Air cylinders and plastic hoses along one inner wall of a laser cutter's long welded bed need a screen against spatter, through which 0.35 m³/s of fume must still reach the ports of any one bay; 120 are needed a year. Measured forward from the middle of the rearmost cross tube in its way and up from the channel's floor, tubes 100 mm wide and 200 high stand at 0, 780, 1560 and 2340 mm, a duct 176 high begins at 2985, and a ledge 249 to 261 high, ending at 3165, has M6 threads in its inner edge at 365 and 2615. In each bay the cylinder lies 85 to 229 mm ahead of the tube's middle and the ports, 0.029 m² together, at 250 to 530; hose elbows come within 6 mm of the ledge edge's plane, and wheel flanges pass 280 mm above the floor.

This screen has to stop spatter at the cylinders and let air through at the ports. It is one 2 mm sheet, 3390 mm long, solid in front of each cylinder. Before each bay's ports it has 13 upright slots, 18 x 165 mm. They give 0.038 m², 1.3 times the ports' area, so the air passes at 0.35 / 0.038 = 9 m/s.

Galvanised sheet is laser-cut and joggled, and needs no paint, which spatter would burn. The top lip lies against the ledge and ends 14 mm under the wheel flanges. The joggle sets the rest 11 mm further in, 17 mm clear of the elbows.

Notches open at the bottom straddle the cross tubes with 3 mm each side, so the screen lifts straight off after two screws. One round hole places it; the other is a slot 9.6 mm long, which takes up the weldment's scatter along the bed. In height the screws have only 0.3 mm each way in their holes, and a rolled tube 200 mm high may alone be 1.6 mm over. If the notches ended level with the tubes' tops and the foot level with the floor, the holes would then miss their threads. So the notches end 203 mm above the floor, and the foot 3 mm above it. That takes up the tube's 1.6 mm and, with the screws' play, 1.7 mm of the ledge's own scatter. Beads that roll in under the foot lie on the floor, below the cylinders and hoses.

The part in FreeCAD (millimetres):

```python
"""Near spatter screen, in its place in the machine: x runs forward, z up from the shop floor.

The middle of the rearmost cross tube in its way is at x = -3465, the channel's floor at z = 204; the cylinders lie beyond the screen, toward -y.
"""

import math

import FreeCAD as App
import Part
from FreeCAD import Vector

T = 2  # sheet of all covers, bent at an inside radius of T
LONG_R = 5  # inside radius of bends over 2.2 m long
SLOT_TRAVEL = 3  # of a screw in the slotted holes of the spatter screens and the frame's side covers
PLATE = 12
WALL_Y = (915, 1100)
CROSS_X = [-1125 - 780 * k for k in range(5)]
CROSS_W = 100
CROSS_Z = (204, 404)
BAY_X = CROSS_X[:4]
DUCT_X = (-480, -330)
SCREEN_X, SCREEN_Y, SCREEN_Z = (-3690, -300), 819, (CROSS_Z[0] + 3, 437, 448, 470)  # spatter screens before the gates' cylinders and hoses; SCREEN_Z: foot, joggle and top
GRILLE_X, GRILLE_Z, GRILLE_SLOTS, GRILLE_SLOT, GRILLE_PITCH = 450, (235, 400), 13, 18, 24  # slots in a screen before each bay's ports, 1.3 times their area
PALLET_Z = (690, 505)  # undersides: upper, lower
WHEEL_Z = 20
WHEEL_D = 70
TRACK_Y, TRACK_H = (830, 860), 25  # a track is stitch-welded to its ledge; in the bed, its top and inner edge are milled afterwards
TRACK_Z = [z + WHEEL_Z - WHEEL_D / 2 - TRACK_H for z in PALLET_Z]  # undersides
X, Y, Z = Vector(1, 0, 0), Vector(0, 1, 0), Vector(0, 0, 1)
CLEAR = {3: 3.2, 4: 4.5, 5: 5.5, 6: 6.6, 8: 9, 10: 11, 12: 13.5}  # ISO 273


def about(middle, size):
    return (middle - size / 2, middle + size / 2)


def spaced(length, pitch):
    count = int(length // pitch)
    return [(k - (count - 1) / 2) * pitch for k in range(count)]


SCREEN_SCREWS = [Vector(x, -TRACK_Y[0], TRACK_Z[1] - PLATE / 2) for x in (-3100, -850)]


def opening(xs, top, radius):
    """A cutter across the screen, from the floor up, with rounded corners."""
    box = Part.makeBox(xs[1] - xs[0], WALL_Y[0], top, Vector(xs[0], -WALL_Y[0], 0))
    return box.makeFillet(radius, [e for e in box.Edges if e.BoundBox.YLength > 1])


def slot(middle, way, length, width):
    """A cutter for a slot along way; its middle is on the sheet's outer face."""
    middle = middle - Y * (T / 2)
    reach = way * ((length - width) / 2)
    end = way * (width / 2)
    side = way.cross(Y) * (width / 2)
    a, b = middle - reach, middle + reach
    outline = Part.Wire([
        Part.LineSegment(a + side, b + side).toShape(),
        Part.Arc(b + side, b + end, b - side).toShape(),
        Part.LineSegment(b - side, a - side).toShape(),
        Part.Arc(a - side, a - end, a + side).toShape(),
    ])
    return Part.Face(outline).extrude(Y * (2 * T))


def make_near_spatter_screen():
    foot, knee, lip, top = SCREEN_Z
    low, high = -SCREEN_Y, -TRACK_Y[0]  # outer faces below and above the joggle
    rise = T * math.tan(math.radians(22.5))  # between the two faces' corners at a 45 degree bend

    # straddles the cross tubes, closes against the lower ledge, and ends 3 mm above the channel's floor
    points = [
        (low, foot), (low, knee), (high, lip), (high, top),
        (high + T, top), (high + T, lip + rise), (low + T, knee + rise), (low + T, foot),
    ]
    outline = Part.makePolygon([Vector(SCREEN_X[0], y, z) for y, z in points + points[:1]])
    screen = Part.Face(outline).extrude(X * (SCREEN_X[1] - SCREEN_X[0]))
    bends = [
        (LONG_R, [(low, knee), (high + T, lip + rise)]),
        (LONG_R + T, [(high, lip), (low + T, knee + rise)]),
    ]
    for radius, corners in bends:
        middles = [Vector(sum(SCREEN_X) / 2, y, z) for y, z in corners]
        edges = [e for e in screen.Edges if any((e.CenterOfMass - m).Length < 0.01 for m in middles)]
        screen = screen.makeFillet(radius, edges)

    cutters = [opening(about(x, CROSS_W + 6), CROSS_Z[1] + 3, 10) for x in BAY_X]  # 3 mm free beside and above each tube
    grilles = [x + GRILLE_X + step for x in BAY_X for step in spaced(GRILLE_SLOTS * GRILLE_PITCH, GRILLE_PITCH)]
    for x in grilles:
        cutters.append(slot(Vector(x, low, sum(GRILLE_Z) / 2), Z, GRILLE_Z[1] - GRILLE_Z[0], GRILLE_SLOT))
    cutters.append(opening((DUCT_X[0] - 3, 0), CROSS_Z[1] + 8, 10))  # the cross duct passes, with 32 mm free above it

    # a round screw hole, the datum, places the sheet; the other is slotted along x
    datum, other = SCREEN_SCREWS
    cutters.append(Part.makeCylinder(CLEAR[6] / 2, 2 * T, datum - Y * (T / 2), Y))
    cutters.append(slot(other, X, CLEAR[6] + SLOT_TRAVEL, CLEAR[6]))
    return screen.cut(cutters)


result = make_near_spatter_screen()
Part.show(result)
```
